On top of a penguin-shaped litter robot, the dark cap wears a red band. It is pure decoration, but it sits where hands and cleaning cloths pass.

- The cap's crown is a sphere of 236 mm radius, with a groove 1.5 mm deep that follows it.
- Seen from above, the groove is 16.5 mm wide with round ends. Its middle line is an arc through (−86, 8), (0, −32) and (86, 8), in mm from the robot's centre, front −y. The sphere's centre is at (0, −36).
- The cap is painted ABS, only 1.5 mm thick under the groove, and may not be pierced.
- The red must not wear or chip off.
- 200 a year.

A flat strip can't follow this band, which bends along its length and over the crown at once. Printed resin takes the double curve directly and with a smooth face, and 200 small pieces a year don't justify a mould. The resin itself is red, so a scratch shows no other colour and there is no paint to chip.

In plan the strip is 16 wide, 0.25 smaller than the groove on each side, with the same round ends. Its underside is a sphere of 234.6 radius, 0.1 above the groove's floor, which leaves an even film for adhesive. Bonding also spares the thin cap any hole. The top is a concentric sphere of 238.2, so the band is 3.6 thick and stands 2.2 proud along its whole length.

Its sides run straight up rather than square to the sphere. It therefore drops into the groove from above in one movement.

The upper edge has a radius of 1 all round. It stands 2.2 above the cap, where a sharp edge would scratch a hand, snag a cloth and chip.

The model, in build123d:

```python
"""Cap strip."""

from build123d import *

DOME_Z = 730
CROWN_R, CROWN_AT = 236, (0, -36, 734)
STRIP_W, STRIP_HALF, STRIP_Y, STRIP_SWEEP, STRIP_DEEP, STRIP_PROUD = 16, 86, -32, 40, 1.5, 2.2
STRIP_ROUND = 1  # on the upper edge, which hands and cloths pass


def ball(r, at):
    """A sphere whose poles lie on x and whose seam lies underneath."""
    with BuildPart() as part:
        with Locations(Pos(at) * Rot(0, 90, 0)):
            Sphere(r)
    return part.part


play = 0
r0 = CROWN_R - STRIP_DEEP + 0.1
r1 = CROWN_R + STRIP_PROUD

with BuildPart() as part:
    with BuildSketch(Plane.XY.offset(DOME_Z + 150)):
        with BuildLine(mode=Mode.PRIVATE) as line:
            ThreePointArc((-STRIP_HALF, STRIP_Y + STRIP_SWEEP), (0, STRIP_Y), (STRIP_HALF, STRIP_Y + STRIP_SWEEP))
        SlotArc(line.edges()[0], STRIP_W + 2 * play)
    extrude(amount=120)
    add(ball(r1, CROWN_AT), mode=Mode.INTERSECT)
    add(ball(r0, CROWN_AT), mode=Mode.SUBTRACT)
    fillet([e for e in part.edges() if (e @ 0.5 - Vector(CROWN_AT)).length > r1 - 0.1], STRIP_ROUND)

result = part.part
```
